Sixty a year. A gear motor outside a box's 12 mm lid turns this crank inside it, and a rod from the crank works the latch.

Datum: the lid's inner face on the crank's axis, z inward to the box.

- Bronze bush in the lid: bore 20 mm, z -12 to 3, flange 32 mm across.
- Motor shaft: 8 mm across, up to z 16, with a 3.2 mm cross hole at z 9.5. It may give torque, 2.5 N m rated and 5 N m peak, but must take no side load.
- Rod: ball centre 34 mm from the axis at z 26. An M5 x 20 screw holds ball and spacers, which end at z 20.
- Travel 110 degrees. Shut, rod and crank are nearly in line, seen square to the lid; the rod's far ball, 106 mm away, lies 11 mm further from the lid.
- Rod force: 1.25 kN at a 10 g shock.
- Damp air, -40 to +49 °C.

The rod's force must go into the bush and not into the motor. A spigot of 19.96 mm runs in the bush over 14.5 mm. The motor's shaft floats in an 8.5 mm bore and turns only a 3 mm cross pin, pressed into the crank.

The shut rod's slope also presses the crank towards the lid, with 1,250 x 11 / 106 = 130 N. The pin has only 0.1 mm of play each way in the shaft's hole, so with the 0.5 mm between arm and flange left open it would bear first and pass this thrust to the motor. Stainless shim rings of 20 x 28 mm, about 0.5 mm thick in all, therefore fill the gap. They are chosen at assembly to the nearest 0.1 mm, with the pin midway in its play: the arm rests on them, and the pin keeps about 0.05 mm or more free each way.

The rod pushes about 30 mm from the middle of the bush. At 1.25 kN the edge pressure is roughly 4 + 54 = 58 MPa, at rest. Where the spigot leaves the bush, bending is 1,250 x 23 / 755 = 38 MPa.

The arm is 12.5 mm thick and starts 0.5 mm above the bush's flange. An 11 mm boss at its end lifts the rod's ball to height and gives the M5 screw a long thread.

Stainless 303 machines easily, suits a bronze bush and needs no coating to wear through. It is milled in two set-ups, cross-drilled in a jig, tumbled and passivated.

The model, in FreeCAD:

```python
"""Latch crank. Its spigot runs in the lid's bronze bush, which takes the rod's sideways push: the motor's shaft floats in the bore, and turns the cross pin."""

import math
import FreeCAD as App
import Part
from FreeCAD import Vector

PRESS = 0.02
RUN = 0.04
LID_THICK = 12
LATCH_CRANK = 34
LATCH_BALL = 26
LATCH_BUSH = (20, 26, 15, 32, 3)
LATCH_PIN_AT = 9.5
BALL_RING = (5.1, 7, 2)
BALL_SEAT = 4 + BALL_RING[2]


def polar(r, angle):
    return r * math.cos(math.radians(angle)), r * math.sin(math.radians(angle))


def lobe(r0, r1, long):
    """A link's outline: round ends at the origin and at long on x, joined by tangents."""
    lean = math.degrees(math.acos((r0 - r1) / long))
    (ax, ay), (bx, by) = polar(r0, lean), polar(r1, lean)
    a, b = Vector(ax, ay, 0), Vector(long + bx, by, 0)
    c, d = Vector(long + bx, -by, 0), Vector(ax, -ay, 0)
    return Part.Face(Part.Wire([
        Part.LineSegment(a, b).toShape(),
        Part.Arc(b, Vector(long + r1, 0, 0), c).toShape(),
        Part.LineSegment(c, d).toShape(),
        Part.Arc(d, Vector(-r0, 0, 0), a).toShape(),
    ]))


def rod(d, z0, z1, x=0):
    return Part.makeCylinder(d / 2, z1 - z0, Vector(x, 0, z0))


low, top, foot = LATCH_BUSH[4] + 0.5, LATCH_BALL - BALL_SEAT, 0.5 - LID_THICK  # shim rings fill the 0.5 between the bush's flange and the arm
crank = lobe(12, 10, LATCH_CRANK).translated(Vector(0, 0, low)).extrude(Vector(0, 0, top - 4 - low))
crank = crank.fuse(rod(11, low, top, LATCH_CRANK))
crank = crank.fuse(rod(LATCH_BUSH[0] - RUN, foot, low)).removeSplitter()
crank = crank.cut(rod(8.5, foot, top))
crank = crank.cut(rod(5, low, top, LATCH_CRANK))
crank = crank.cut(Part.makeCylinder((3 - PRESS) / 2, 30, Vector(0, -15, LATCH_PIN_AT), Vector(0, 1, 0)))

result = crank.removeSplitter()
Part.show(result)
```
